One half of a ring that holds eight free rollers round a driven mower wheel. The other half meets it in the plane of the rollers' axes.

- 480,000 halves a year.
- Datum: the wheel's axis and that plane. Rolling radius 85 mm.
- Rollers: every 45°, axes tangent at 68.5 mm radius, 39 mm long, 33 mm across. Each turns on a steel pin, 4 mm across and 50 mm long, that sticks out 5.5 mm at both ends.
- Inside: a motor shell of 43.2 mm radius with four ribs, 90° apart, 6.4 mm wide, out to 46.8 mm. It drives the ring with up to 7 N m. Those sizes are at the motor's flange, and shell and ribs taper away from it: 18 mm on, in the nearer ring's parting plane, the shell's radius is 43.03 mm and the ribs are 6.05 mm wide. Each rib stands 11.25° from the middle between two rollers, to one side in one of the wheel's two rings and to the other side in the other.
- Each half fills 18 mm along the axis. The wheel's four halves are pressed endwise, at about 48 to 51 mm radius, between the motor's flat flange and a rubber O-ring of 97 mm bore and 2 mm cord.
- Load: 147 N on one roller. Mud, stones and wet grass.

If the pins lie in the parting plane, the halves can trap them and no pin needs a fastener. Each pin end has about 5 mm of seat, so 73.5 N on 5 × 4 mm is 3.7 MPa, easy for glass-filled nylon.

Between the rollers stand eight rounded horns. They stay below 80 mm radius, 5 mm short of the rolling circle, so they don't touch flat ground. From the parting face they are hollowed, to keep the walls even.

A sleeve, 3 mm thick at the parting face and 2.3 mm at its far end, runs the full 18 mm and takes the endwise pressure. Fins inside it stand on both sides of each motor rib and pass on the torque.

I want one mould, not two. So two horns have clearance holes and two have pilots for 2.2 mm screws, placed so that a carrier turned over brings its pilots under its twin's screws. Four screws then hold a ring together.

The part in build123d (millimetres):

```python
"""Roller carrier. Half of a row: two of them, screwed face to face, trap the eight pins."""

import math
from build123d import *

DRAFT = 0.75
LEAST_DRAFT = 0.55
FIXING = {2.2: (5.2, 1.7, 2.6), 2.9: (6.2, 2.3, 3.3), 3.5: (7.4, 2.7, 4), 4.2: (8.6, 3.3, 4.6)}  # tapping screw: boss, pilot hole, clearance hole
ROLLERS, ROLLER_PITCH_R, ROLLER_L, ROW_Z = 8, 68.5, 39, 18
ROLLER_PIN = (4, 50)
HUB_R, HUB_WALL, HUB_GRIP_R, KEY_ANGLES = 48, 3, 43.1, (6.1, 16.4)
ROW_SCREW_R, ROW_SCREW_Z = 53.6, 9  # four screws hold the halves of a row together
SIDES = (1, -1)


def tan(degrees):
    return math.tan(math.radians(degrees))


def both(points):
    """The points of the left side and their mirror images, anticlockwise."""
    return [*points, *((-p[0], *p[1:]) for p in reversed(points))]


def level(profile, y):
    """Height of a side profile at y."""
    (y0, z0), (y1, z1) = next(pair for pair in zip(profile, profile[1:]) if y <= pair[1][0])
    return z0 + (z1 - z0) * (y - y0) / (y1 - y0)


def walls(corners, z0, z1, lean=DRAFT, inset=0, foot=None):
    """A solid from z0 to z1 whose flat sides pass through the anticlockwise corners at the height foot (a number or a side profile),
    set in by inset. They lean inward going up: by one angle, or by (front, the left sides in turn, rear)."""
    leans = [*lean[1:], *lean[-2:0:-1], lean[0]] if isinstance(lean, tuple) else [lean] * len(corners)
    points = [Vector(x, y, level(foot, y) if isinstance(foot, list) else z0 if foot is None else foot) for x, y, _ in corners]
    planes = []
    for p, q, angle in zip(points, points[1:] + points[:1], leans):
        inward = Vector(p.Y - q.Y, q.X - p.X).normalized()
        normal = (inward * tan(angle) + Vector(0, 0, 1)).cross(q - p).normalized()
        planes.append((normal, normal.dot(p) + inset))

    low, high, rounds = [], [], {}
    for (m, c), (n, d), (_, _, r) in zip(planes[-1:] + planes, planes, corners):
        turn = m.X * n.Y - m.Y * n.X
        for ring, z in ((low, z0), (high, z1)):
            ring.append(Vector(((c - m.Z * z) * n.Y - (d - n.Z * z) * m.Y) / turn, ((d - n.Z * z) * m.X - (c - m.Z * z) * n.X) / turn, z))
        if r and (r := r - math.copysign(1, turn) * inset) > 0.3:
            rounds.setdefault(r, []).append((low[-1] + high[-1]) / 2)
    faces = [low[::-1], high, *([low[k - 1], low[k], high[k], high[k - 1]] for k in range(len(low)))]
    solid = Solid(Shell([Face(Wire.make_polygon(face)) for face in faces]))
    for r, middles in rounds.items():
        edges = [(edge.center(), edge) for edge in solid.edges()]
        solid = solid.fillet(r, [min(edges, key=lambda found: (found[0] - middle).length)[1] for middle in middles])
    return solid


def oblong(x, y, width, length, r=0):
    return [(x + u, y + v, r) for u, v in both([(width / 2, -length / 2), (width / 2, length / 2)])]


def block(x, y, width, length, root, tip, r=0, draft=DRAFT):
    """A drafted block that has its size at root and narrows toward tip."""
    return walls(oblong(x, y, width, length, r), min(root, tip), max(root, tip), math.copysign(draft, tip - root), foot=root)


def peg(x, y, d, root, tip, draft=DRAFT):
    """A drafted boss or core pin that is d across at its tip."""
    return Solid.make_cone(d / 2 + abs(tip - root) * tan(draft), d / 2, abs(tip - root), Plane((x, y, root), z_dir=(0, 0, tip - root)))


def pilot(x, y, screw, mouth, end):
    """The drafted hole for a tapping screw; it has its size where the screw grips."""
    return peg(x, y, FIXING[screw][1] - 2 * max(abs(end - mouth) - 5, 0) * tan(LEAST_DRAFT), mouth, end, LEAST_DRAFT)


def rod(x, y, d, start, end):
    return Solid.make_cylinder(d / 2, abs(end - start), Plane((x, y, min(start, end))))


def turned(profile):
    """A solid of revolution about Z through the points (radius, z)."""
    with BuildPart(mode=Mode.PRIVATE) as solid:
        with BuildSketch(Plane.XZ):
            Polygon(*profile, align=None)
        revolve(axis=Axis.Z)
    return solid.part.solid()


def common(solid, *others):
    for other in others:
        solid = Compound(solid.intersect(other).solids())
    return solid


STEP = 360 / ROLLERS
HORN_U = ROLLER_L / 2 + 0.5  # from a roller's middle to the horn's face


def wheel_hub(root, tip):
    """The sleeve that slides over the motor's shell, from root to tip, with fins that take its ribs between them."""
    way = math.copysign(1, tip - root)
    with BuildPart(mode=Mode.PRIVATE) as hub:
        add(turned([(HUB_R, root), (HUB_R + HUB_WALL, root), (HUB_R + HUB_WALL - 0.35, tip), (HUB_R + 0.35, tip)]))
        fin = block((HUB_GRIP_R + HUB_R + 1) / 2, 0, HUB_R + 1 - HUB_GRIP_R, 1.6, root, tip - way * 5, 0, LEAST_DRAFT)
        add([Rot(0, 0, quarter + s * a) * fin for quarter in range(0, 360, 90) for s in SIDES for a in KEY_ANGLES])
    return hub.part


def horn(screw):
    """Half of the rounded horn between two rollers, along x, with its screw's hole or a pocket in its place."""
    axis, top = ROLLER_PITCH_R, ROLLER_PITCH_R + 6.4
    edge = [Vector(r, -u).rotate(Axis.Z, STEP / 2) for r, u in ((48.4, 12), (52, 17.6), (53.4, HORN_U), (top + 3, HORN_U))]
    corners = [(p.X, -p.Y, 0) for p in edge] + [(p.X, p.Y, 0) for p in reversed(edge)]
    with BuildSketch(Plane.XZ, mode=Mode.PRIVATE) as arch:
        with BuildLine():
            Polyline((axis + 1.9, 6.1), (52, 12.5), (40, 12.5), (40, -1), (top, -1), (top, 0))
            RadiusArc((top, 0), (axis + 1.9, 6.1), -6.4)
        make_face()
    prism = Solid.extrude(arch.sketch.face().moved(Location((0, -40, 0))), (0, 80, 0))
    shape = common(walls(corners, 0, 14, DRAFT), *(prism.rotate(Axis.Z, s * STEP / 2) for s in SIDES))
    seats = [Rot(0, 0, s * STEP / 2) * Pos(axis, 0, 0) * Rot(90, 0, 0) * rod(0, 0, ROLLER_PIN[0] + 0.05, s * (HORN_U - 1), s * (ROLLER_PIN[1] / 2 + 0.2)) for s in SIDES]
    pockets = [walls([(57.6, 0, 0.6), (68.8, -4.3, 0.8), (68.8, 4.3, 0.8)], -1, 6.2, 1.5), block(72, 0, 9, 2.6, -1, 4.4, 1, 1.5)]
    holes = dict(none=[walls([(50.3, -4.6, 0.6), (55.4, 0, 0.8), (50.3, 4.6, 0.6)], -1, 9.4, 1.5)], pilot=[pilot(ROW_SCREW_R, 0, 2.2, 0, ROW_SCREW_Z)],
                 head=[peg(ROW_SCREW_R, 0, FIXING[2.2][2] - 0.2, 0, ROW_SCREW_Z + 1, LEAST_DRAFT), peg(ROW_SCREW_R, 0, 4.6, 14, ROW_SCREW_Z)])
    return shape.cut(*seats, *pockets, *holes[screw], peg(0, 0, 2 * HUB_R + 2, -1, 20, 0.1))


HORNS = dict(none=(0, 2, 4, 6), head=(1, 5), pilot=(3, 7))  # turned over, a carrier brings its pilot holes under its twin's screws

with BuildPart() as carrier:
    add(wheel_hub(0, ROW_Z))
    for screw, places in HORNS.items():
        with Locations([Rot(0, 0, k * STEP) for k in places]):
            add(horn(screw))

result = carrier.part
```
